A robot's battery rattles unless something fills the gap under its hold-down strap. Please design that filler: one shape for six places, 600 a year.

The battery is a box 136 × 76 × 70 mm, 1.45 kg, with edges rounded to 3 mm. A metal strap 36 mm wide crosses its top and comes down all four sides, 2 mm away from it everywhere. On the two long sides the strap ends 16 mm below the battery's top. Two fillers go on top and one on each side.

Bumps reach 2 g, about 28 N in any direction. The filler must stay on the strap when that is lifted off to change the battery. It is dry inside the hull, with some warmth from the electronics.

Something soft and slightly too thick does the job without adjustment. Foam 3 mm thick, squeezed into the 2 mm gap, is compressed by a third and takes up the battery's size tolerance. If a bump crushes it flat, the battery still moves less than 2 mm.

The short strap ends decide the outline. Between the end of the strap and the battery's rounded edge there are 13 mm of flat height, so the pad is 10 mm high. Its length of 32 mm leaves 2 mm of strap at each end. A 28 N bump then presses with 28 / 320 = 0.09 MPa.

The sheet is self-adhesive, so the pads stay with the strap. They are laser-cut, which needs no die for 600 small pieces. Corners of 2 mm radius are slower to peel than sharp ones.

The part in CadQuery (millimetres):

```python
"""Battery pad."""

import cadquery as cq

FOAM_T = 3
BATTERY_PAD = (32, 10)


def make_battery_pad():
    return (
        cq.Workplane("XY")
        .box(*BATTERY_PAD, FOAM_T, centered=(True, True, False))
        .edges("|Z")
        .fillet(2)
    )


result = make_battery_pad()
```
